- The push button on top of a small powder container's valve. Pressing it opens the outlet below.
- Datum: the valve's axis and the knob's underside with the valve shut.
- Stem: 2 mm wire with an M2 thread; it reaches 4 mm above the datum.
- Spring: 5 mm outside, bears on the underside; 0.28 N shut, 0.54 N at full stroke.
- Cap: guides the knob in a 6.2 mm bore, which ends in a ledge 4.5 mm below the datum, the end of the stroke. The cap's top is 6 mm above the datum.
- Actuator: a 3 mm plunger, which rests 10.5 mm above the datum and pushes with 2 N at most. Its working push is 2 mm.
- Dry powder all round; no lubricant allowed.
- 13 per machine, 520 a year.

The knob slides dry in its bore and mustn't shed metal into powder, so I turn it from acetal rod. It is 6 mm across, which gives 0.1 mm of play a side, and wide enough for the 5 mm spring to bear on.

It is 8 mm high. Shut, it stands 2 mm above the cap, where the plunger meets it after 2.5 mm; the 2 mm working push brings it flush.

An M2 thread, 5 mm deep, takes the 4 mm of stem. With the drill's run-out the hole is 6 mm deep, so 2 mm of solid acetal remains under the plunger. The top edge has a 0.5 mm chamfer.

The rod is tapped and parted off, then the top is faced. At 520 a year that needs no mould.

The model, in CadQuery:

```python
"""Valve knob. z = 0 is where the container stands on its rack; the knob's underside, the brief's datum, is at z = 102."""

import math
import cadquery as cq

SMALL_H = 110
STEM_D = 2
KNOB_D = 6
KNOB_H = 8

PITCH = {2: 0.4, 2.5: 0.45, 3: 0.5, 4: 0.7, 5: 0.8, 6: 1, 8: 1.25, 12: 1.75}


def tap(d, point, depth):
    """Blind threads, with the tap drill's run-out under them."""
    pitch = PITCH[d]
    start = cq.Workplane("XY", origin=point)
    thread = start.circle(d / 2).extrude(depth)
    drill = start.circle((d - pitch) / 2).extrude(depth + math.ceil(4 * pitch) / 2)
    return thread.union(drill)


KNOB_Z = SMALL_H - KNOB_H
KNOB_PROFILE = [(0, KNOB_Z), (KNOB_D, KNOB_Z), (KNOB_D, SMALL_H - 0.5), (KNOB_D - 1, SMALL_H), (0, SMALL_H)]


def make_valve_knob():
    knob = (
        cq.Workplane("XZ")
        .polyline([(d / 2, z) for d, z in KNOB_PROFILE])
        .close()
        .revolve(360, (0, 0, 0), (0, 1, 0))
    )
    return knob.cut(tap(STEM_D, (0, 0, KNOB_Z), 5))


result = make_valve_knob()
```
